This shaft carries one drive wheel of a floor-cleaning robot and takes its torque from a gearmotor. We need 2,000 a year.

Positions run outward along the axle from the inner face of the inner bearing:
- Gearmotor: hollow output, bore 18 mm with a 6 mm keyway, from −44 to −8. The cavity ends at −44.
- Two 6204 bearings (20 × 47 × 14 mm) at 0 to 14 and 30 to 44. Their outer rings are held in a housing.
- A loose seal sleeve, bore 20.05 mm, from 44 to 58.
- Wheel hub: bore 20.04 mm with a 6 mm keyway, from 58 to 88. The tyre's middle is at 67.

Loads: 970 N radially at the tyre, and 12.5 N m of torque with peaks of 25 N m in both directions. In turns, 300 N sideways at the tread, 100 mm from the axis, must reach the bearings. The wheel has to come off outward while the bearings stay in place. The surroundings are damp.

Everything is round and on one axis, so the shaft is turned from C45 bar. The keyseats are then milled and the surface blackened.

A 25 mm collar fills the 16 mm between the bearings. Each inner ring seats against it, so side force passes either way. The seats are 20.01 mm, a light press. The gear end is 18 mm, which lets the inner bearing slide over it to its seat, and it stops 4 mm short of the cavity's end.

Bending is worst at the outer bearing: 970 N × 30 mm + 300 N × 100 mm = 59 N m, or 75 MPa in 20 mm. The peak torque gives 42 MPa in the 14.5 mm left under the gear end's keyseat. C45 carries both easily.

Both keyseats are 22 mm long and 3.5 mm deep, for the same 6 × 6 key. The outer end stops 1 mm inside the hub's face and has an M8 thread 19 mm deep. A screw and washer there clamp hub, sleeve and outer bearing against the collar, and free the wheel alone.

The model, in OpenSCAD:

```openscad
// Wheel shaft. z runs outward along the axle from the robot's middle; the inner face of the inner bearing, the brief's zero, is at z = 148.

$fn = 96;

BEARINGS = [148, 178];
BEARING_W = 14;
SHAFT_D = 20;
SEAT_GRIP = 0.01;
HUB = [206, 236];
SHAFT_START = 108;
SHAFT_STUB = 18;
COLLAR_D = 25;
END_DRILL = 24;  // the M8 hole in a shaft's end
END_THREAD = 19;
KEY_W = 6;  // DIN 6885
KEY_L = 22;
KEY_DEPTH = 3.5;
KEYS = [[122, SHAFT_STUB], [219, SHAFT_D]];
eps = 0.01;

// A slot along z, cut outward along x from its floor.
module slot(length, width, depth) {
    rotate([0, 90, 0])
        linear_extrude(depth)
            hull()
                for (side = [-1, 1])
                    translate([side * (length - width) / 2, 0])
                        circle(d = width);
}

// A body of revolution about z from its (radius, z) corners.
module turned(profile) {
    rotate_extrude()
        polygon(profile);
}

module tapped_end(z) {
    turned([
        [0, z + eps], [4, z + eps],
        [4, z - END_THREAD], [3.4, z - END_THREAD],
        [3.4, z - END_DRILL], [0, z - END_DRILL - 2]
    ]);
}

function shaft_profile() =
    let (r = (SHAFT_D + SEAT_GRIP) / 2, stub = SHAFT_STUB / 2, collar = COLLAR_D / 2, end = HUB[1] - 1)
    [
        [stub - 1, SHAFT_START], [stub, SHAFT_START + 1],
        [stub, BEARINGS[0] - 4], [r, BEARINGS[0] - 3],
        [r, BEARINGS[0] + BEARING_W], [collar, BEARINGS[0] + BEARING_W],
        [collar, BEARINGS[1]], [r, BEARINGS[1]],
        [r, end - 1], [r - 1, end]
    ];

module wheel_shaft() {
    end = HUB[1] - 1;
    difference() {
        turned(concat([[0, SHAFT_START]], shaft_profile(), [[0, end]]));
        tapped_end(end);
        for (key = KEYS)
            translate([key[1] / 2 - KEY_DEPTH, 0, key[0]])
                slot(KEY_L, KEY_W, KEY_W);
    }
}

wheel_shaft();
```
